Four suction pads lift a row of cartons, and your piece carries them with their equipment. Datum is its centre, X along the row.

Below: pads of 494 × 200 mm, centred at (±249, ±103), lying flat against it. Each has an air port at its centre and M8 threads at (±200, ±75) from there.

Above: an ejector over each port, with a 25 mm passage and M6 screws 95 mm either side in X; a valve block at (−290, 0), M6 at ±100; four sensor boxes at (±270, ±192), 130 × 30 mm, M4 at ±58. Eight posts, 25 mm across with M10 threads, hold the whole from above at X ±200 and ±410, Y ±146.

Pads, equipment and cartons weigh 50 kg and see up to 53 m/s² in an emergency stop. It all counts against the robot's payload. 200 a year.

Everything mounts on one flat face or the other, so this is a plate: 6061-T6 for low weight, cut by laser, then drilled and tapped in a jig.

The pads reach 496 mm out in X and the sensor boxes 207 mm in Y. A plate of 1,060 × 430 mm covers both.

The posts stand above the pads, so their M10 screws come from below and must be flush. The countersink is 5.7 mm deep, and a 10 mm plate leaves 4.3 mm under it. The same thickness gives the M6 threads 1.7 diameters, so ejectors and valves need no nuts. The plate itself adds 11 kg, so the load, 61 × 53 = 3.2 kN, is only 400 N a post on average.

Each port is a plain 25 mm hole, sealed by the pad below and the ejector above.

Six windows of 110 × 70 mm, clear of ports and screws, save 1.1 kg. Their edges and the outline are broken by 0.5 mm, since hands and hoses touch them.

The part in FreeCAD (millimetres):

```python
"""Gripper deck. The origin is the centre of its underside, where the pads lie; Z points up."""

import FreeCAD as App
import Part
from FreeCAD import Vector

PLATE_EDGE = 0.5  # chamfer on the cut edges that a hand meets
CLEARANCE = {3: 3.4, 4: 4.5, 5: 5.5, 6: 6.6, 8: 9, 10: 11, 12: 13.5, 16: 17.5, 20: 22}
SUNK_HEAD = 2.24  # ISO 10642, times the thread
GRIP_DECK = (1060, 430, 10)
GRIP_POST_AT = ((-410, -200, 200, 410), (-146, 146))
GRIP_DECK_WINDOW, GRIP_DECK_WINDOW_AT = (110, 70), ((-450, 0, 450), (-95, 95))
PAD_AT = ((-249, 249), (-103, 103))
PAD_SCREW_AT = ((-200, 200), (-75, 75))
PAD_PORT = 25
EJECTOR_SCREW_AT = ((-95, 95), (0,))
VALVE_SCREW_AT = ((-100, 100), (0,))
SENSOR_BOX_AT = ((-270, 270), (-192, 192))
SENSOR_SCREW_AT = ((-58, 58), (0,))


def grid(xs, ys):
    return [(x, y) for x in xs for y in ys]


def countersunk(d, x, y):
    """The countersink of a clearance hole, from the underside upward."""
    mouth, bore = SUNK_HEAD * d / 2, CLEARANCE[d] / 2
    return Part.makeCone(mouth, bore, mouth - bore, Vector(x, y, 0))


def oblong(x, y, length, width, radius, thickness):
    """A block with rounded upright edges, centred on (x, y)."""
    block = Part.makeBox(length, width, thickness, Vector(x - length / 2, y - width / 2, 0))
    return block.makeFillet(radius, [e for e in block.Edges if e.BoundBox.ZLength > thickness / 2])


def slot(x, y, length, width):
    return oblong(x, y, length, width, width / 2 - 5, GRIP_DECK[2])


def around(centres, places):
    return [(x + u, y + v) for x, y in centres for u, v in places]


PADS, GRIP_POSTS = grid(*PAD_AT), grid(*GRIP_POST_AT)
VALVES_AT = (-290, 0)
DECK_M6 = around(PADS, grid(*EJECTOR_SCREW_AT)) + around([VALVES_AT], grid(*VALVE_SCREW_AT))
DECK_M4 = around(grid(*SENSOR_BOX_AT), grid(*SENSOR_SCREW_AT))
HOLES = [(PAD_PORT, PADS), (CLEARANCE[10], GRIP_POSTS), (CLEARANCE[8], around(PADS, grid(*PAD_SCREW_AT))), (6, DECK_M6), (4, DECK_M4)]

length, width, thickness = GRIP_DECK
deck = oblong(0, 0, length, width, 50, thickness)
deck = deck.cut([slot(*p, *GRIP_DECK_WINDOW) for p in grid(*GRIP_DECK_WINDOW_AT)])

# the edges of the outline and the windows, above and below
deck = deck.makeChamfer(PLATE_EDGE, [e for e in deck.Edges if e.BoundBox.ZLength < thickness / 2])

deck = deck.cut([Part.makeCylinder(d / 2, thickness + 2, Vector(x, y, -1)) for d, places in HOLES for x, y in places])
deck = deck.cut([countersunk(10, x, y) for x, y in GRIP_POSTS])

result = deck
Part.show(result)
```
